- Cover between a patrol robot's neck and its turning head; seen from close by. 40 a year.
- Datum: its lower edge, on the neck's axis.
- Below, after a 0.5 gap, is a neck tube of 120 x 100 with R20 corners, which it should continue.
- It mounts on a plate whose top is 5.5 above the datum. The plate measures 114.4 x 94.4 and has M4 threads at ±45/±32. Screws can be reached only from above, before the head goes on.
- Above, the turning head has a round opening of 90, whose lower edge is at 67.5. Dust should not fall straight in.
- Inside, a pin sweeps a radius of 42.5 up to height 22. Higher up a flange of 70 turns.
- Load: a hand's push, 50 N.

The cap has to change from a rounded rectangle to a circle within a short height. Printing in nylon powder makes that without a tool; it is then filled and painted.

The first 8 mm repeat the neck's 120 x 100 outline. The shoulder then draws in to a round collar of 86. The collar rises to 72.5, so it stands 5 mm inside the head's opening with 2 mm all round. Dust has to turn a corner to get in, and nothing rubs.

Walls of 2.5 leave over 2 mm beside the sweeping pin and 5.5 round the flange. At the bottom the cap slips over the plate's edge with 0.3 to spare, which centres it.

Four solid columns stand on the plate under the shoulder. Each has a well of 8.4 for the screw's head, with 5 mm of plastic beneath, so the M4 screws go in from above.

CAD program (build123d, mm):

```python
"""Neck cap."""

from build123d import *

SEAM = 1
NECK_W, NECK_D, NECK_R, NECK_WALL, NECK_TOP = 120, 100, 20, 2.5, 1166
SHOULDER = [(8, 120, 100, 20), (17, 117, 98, 24), (26, 106, 94, 32), (34, 92, 90, 42)]  # height, width, depth, corner
COLLAR_D, COLLAR_TOP = 86, 1239
PAN_Z = 1160
PAN_PLATE_T = 12
CAP_SCREWS = (90, 64)
CLEAR = {3: 3.4, 4: 4.5, 5: 5.5, 6: 6.6, 8: 9}  # ISO 273 clearance holes
CAP_Z = NECK_TOP + SEAM / 2
PAN_TOP = PAN_Z + PAN_PLATE_T
UP = (Align.CENTER, Align.CENTER, Align.MIN)


def rounded(w, l, r, z=0, y=0):
    with BuildSketch(Plane((0, y, z))) as outline:
        RectangleRounded(w, l, r)
    return outline.sketch


def neck_outline(inset, z=0):
    return rounded(NECK_W - 2 * inset, NECK_D - 2 * inset, NECK_R - inset, z)


def shoulder(inset):
    with BuildPart() as body:
        extrude(neck_outline(inset), SHOULDER[0][0])
        loft([rounded(w - 2 * inset, d - 2 * inset, r - inset, z - inset * (k > 1)) for k, (z, w, d, r) in enumerate(SHOULDER)])
        with Locations((0, 0, SHOULDER[2][0])):
            Cylinder(COLLAR_D / 2 - inset, COLLAR_TOP - CAP_Z - SHOULDER[2][0], align=UP)
    return body.part


CAP_SEAT = 5  # plastic under the screws' heads

seat = PAN_TOP - CAP_Z
with BuildPart() as room:
    add(shoulder(NECK_WALL))
    with Locations((0, 0, seat)), GridLocations(*CAP_SCREWS, 2, 2):
        Cylinder(6.5, SHOULDER[-1][0], align=UP, mode=Mode.SUBTRACT)
with BuildPart() as cap:
    add(shoulder(0))
    add(room.part, mode=Mode.SUBTRACT)
    with Locations((0, 0, seat + CAP_SEAT)), GridLocations(*CAP_SCREWS, 2, 2):
        Cylinder(4.2, SHOULDER[-1][0], align=UP, mode=Mode.SUBTRACT)
        Hole(CLEAR[4] / 2)

result = cap.part
```
